Cables and air hoses run through the hollow roll drive of a robot's forearm. They need a lining that turns slowly with the forearm, ±200°, and keeps them off the drive's input shaft, which spins round them at up to 1,900 rpm.

Distances run backward from a shoulder in the forearm's shaft. In front of the shoulder the shaft's bore is 50 mm; behind it is a 55 mm H6 seat, 15 mm long. From 17 to 75 mm lies the fast shaft, with a 57 mm bore. From 124 to 132 mm a lip seal for a 55 mm shaft keeps the drive's grease in. Behind the seal there is 10 mm of free space.

The lining must not leak, and the lines must find no edge to chafe on. One per robot, 1,500 robots a year.

Seat, fast shaft and seal all allow the same outside diameter, so the lining is one straight tube without a step. It is turned from C45 to 55.06 mm outside and 50 mm inside.

The 0.06 mm of oversize presses it into the 15 mm seat. That holds it and closes the joint against grease, with no screw or key in the way. Its bore is the same 50 mm as the shaft's, so the lines pass the joint without meeting a ledge.

The wall is 2.5 mm. A thicker one outward would close the gap to the spinning shaft, which is just under 1 mm all round; a thicker one inward would narrow the passage. The tube is 134 mm long and ends 2 mm behind the seal, so the lip always runs on full diameter. The outside is finished to Ra 0.8, for the press fit and for the lip. Steel gives the lip a hard track, and oil is enough against rust.

At the rear end the lines bend into the bore. They would chafe on an edge with only a 0.3 mm chamfer, so the inner edge there is rounded to a 2 mm radius and polished. That leaves 0.5 mm of wall for the outer edge, which has a 0.3 mm chamfer. The outer chamfer brings the end down only to 54.5 mm, and the seal's free lip, a millimetre or more under 55 mm, would catch on it. The seal is therefore pushed on over a thin tapered sleeve, which covers the edge and is then drawn off.

The part in build123d (millimetres):

```python
"""Guide tube, along X. Its front end, at the shoulder, lies at x = 178; distances behind the shoulder run toward -X, and the rear end lies at x = 44."""

import math
from collections import namedtuple
from build123d import *

Pad = namedtuple("Pad", "way top floor u0 u1 v0 v1")
Bore = namedtuple("Bore", "way top floor d at cored lead", defaults=((0, 0), 0, 0))
Slot = namedtuple("Slot", "way top floor d start end")  # one end mill wide, from an open end
Pocket = namedtuple("Pocket", "way top floor u0 u1 v0 v1 r")
Shaft = namedtuple("Shaft", "axis start outside inside", defaults=((),))  # steps: (diameter, level at which it ends)
PITCH = {3: 0.5, 4: 0.7, 5: 0.8, 6: 1, 8: 1.25, 10: 1.5, 12: 1.75, 14: 1, 16: 2, 20: 1}


def pitch_of(holes):
    return holes.pitch or PITCH[holes.d]


def polar(r, angle, centre=(0, 0)):
    return centre[0] + r * math.cos(math.radians(angle)), centre[1] + r * math.sin(math.radians(angle))


def oblong(u0, u1, v0, v1, r=0):
    return [(u0, v0, r), (u1, v0, r), (u1, v1, r), (u0, v1, r)]


R_FACE_X = 166
CASE_X = (46, 110, 118)
BORE_D, GUIDE_D = 50, 55
GUIDE_TUBE = Shaft("X", CASE_X[0] - 2, [(GUIDE_D + 0.06, R_FACE_X + 12)], [(BORE_D, R_FACE_X + 12)])
MOUTH_R = 2  # the bore's rear edge, over which the lines bend; polished
ADD = Mode.ADD
CUT = Mode.SUBTRACT


def spot(axis, level, at=(0, 0)):
    u, v = at[:2]
    return Vector({"X": (level, u, v), "Y": (u, level, v), "Z": (u, v, level)}[axis[-1]])


def across(axis, level=0):
    return {"X": Plane.YZ.offset(level), "Y": Plane.XZ.offset(-level), "Z": Plane.XY.offset(level)}[axis[-1]]


def rounded(corners):
    """For each corner of an outline: where its arc starts, the arc's middle, where it ends, and its radius (negative if clockwise)."""
    arcs = []
    for before, here, after in zip(corners[-1:] + corners[:-1], corners, corners[1:] + corners[:1]):
        p, r = Vector(*here[:2]), here[2] if len(here) > 2 else 0
        a, b = (Vector(*before[:2]) - p).normalized(), (Vector(*after[:2]) - p).normalized()
        if not r:
            arcs.append((p, p, p, 0))
            continue
        half = math.acos(a.dot(b)) / 2
        arcs.append((p + a * (r / math.tan(half)), p + (a + b).normalized() * (r / math.sin(half) - r), p + b * (r / math.tan(half)), math.copysign(r, b.cross(a).Z)))
    return arcs


def outline(corners):
    arcs, edges = rounded(list(corners)), []
    for (start, middle, end, r), following in zip(arcs, arcs[1:] + arcs[:1]):
        if r:
            edges.append(Edge.make_three_point_arc(start, middle, end))
        edges.append(Edge.make_line(end, following[0]))
    face = Face(Wire(edges))
    return face if face.normal_at().Z > 0 else -face


def revolved(axis, profile):
    way, side = spot(axis, 1), spot(axis, 0, polar(1, 187))
    return Solid.revolve(Plane((0, 0, 0), side, side.cross(way)) * outline(profile), 360, Axis((0, 0, 0), way))


def turned(axis, profile, spots=((0, 0),), mode=ADD):
    """Revolves a half section of (radius, level) about the axis."""
    with Locations(*(spot(axis, 0, at) for at in spots)):
        add(revolved(axis, profile), mode=mode)


def drill_of(holes):
    """The drill that starts these holes, and how deep its full diameter goes."""
    if holes.kind.startswith("tap"):
        return round(holes.d - pitch_of(holes) + 0.01, 1), holes.depth + (2 * pitch_of(holes) if holes.kind == "tap" else 0)
    return (holes.d - 0.2, holes.depth + 1) if holes.kind == "ream" else (holes.d, holes.depth)


def machined(work):
    tools = []
    for cut in work.values() if isinstance(work, dict) else work:
        into = -float(cut.way[0] + "1")
        if isinstance(cut, (Pad, Pocket)):
            tools.append(Solid.extrude(across(cut.way, cut.floor) * outline(oblong(*cut[3:])), spot(cut.way, cut.top - into - cut.floor)))
            continue
        if isinstance(cut, Slot):
            with BuildSketch(across(cut.way, cut.floor)) as slot:
                SlotCenterPoint((Vector(cut.start) + Vector(cut.end)) / 2, cut.end, cut.d)
            tools.append(Solid.extrude(slot.sketch.face(), spot(cut.way, cut.top - into - cut.floor)))
            continue
        r = cut.d / 2
        if isinstance(cut, Bore):
            depth, spots = abs(cut.floor - cut.top), [cut.at]
            section = [(r + cut.lead, 0), (r, cut.lead)][not cut.lead:] + [(r, depth), (0, depth)]
        else:
            (drill, depth), spots = drill_of(cut), cut.spots
            point = 0 if cut.kind == "sink" else drill / 2 * math.tan(math.radians(20))
            step = [(drill / 2, cut.depth)] * (drill < cut.d) + [(drill / 2, depth)] * (depth > cut.depth)
            section = [(r, -1), (r, cut.depth), *step, (0, depth + point)]
        tool = revolved(cut.way, [(radius, cut.top + into * deep) for radius, deep in [(0, section[0][1])] + section])
        tools += [tool.moved(Location(spot(cut.way, 0, at))) for at in spots]
    add(tools, mode=CUT)


def stepped(start, steps, inside=False):
    """The (radius, level) line of a shaft's outside or bore, with a chamfer on each edge that stands out."""
    line, sign = [], -1 if inside else 1
    for k, (d, end) in enumerate(steps):
        for level, other, way in ((start, k - 1, 1), (end, k + 1, -1)):
            drop = sign * (d - steps[other][0]) / 2 if 0 <= other < len(steps) else 9
            edge = 0.3 if drop >= 1 and end - start >= 2 else 0
            line += [(d / 2 - sign * edge, level), (d / 2, level + way * edge)][::way] if edge else [(d / 2, level)]
        start = end
    return line


def shaft(sizes, at=(0, 0)):
    bore = stepped(sizes.start, sizes.inside, True) if sizes.inside else [(0, sizes.start), (0, sizes.outside[-1][1])]
    turned(sizes.axis, stepped(sizes.start, sizes.outside) + bore[::-1], [at])


sizes = GUIDE_TUBE
work = ()

with BuildPart() as part:
    bore = [(BORE_D / 2, sizes.start, MOUTH_R)] + stepped(sizes.start, sizes.inside, True)[2:]  # the radius takes the place of the rear chamfer
    turned(sizes.axis, stepped(sizes.start, sizes.outside) + bore[::-1])
    if work:
        machined(work)

result = part.part
```
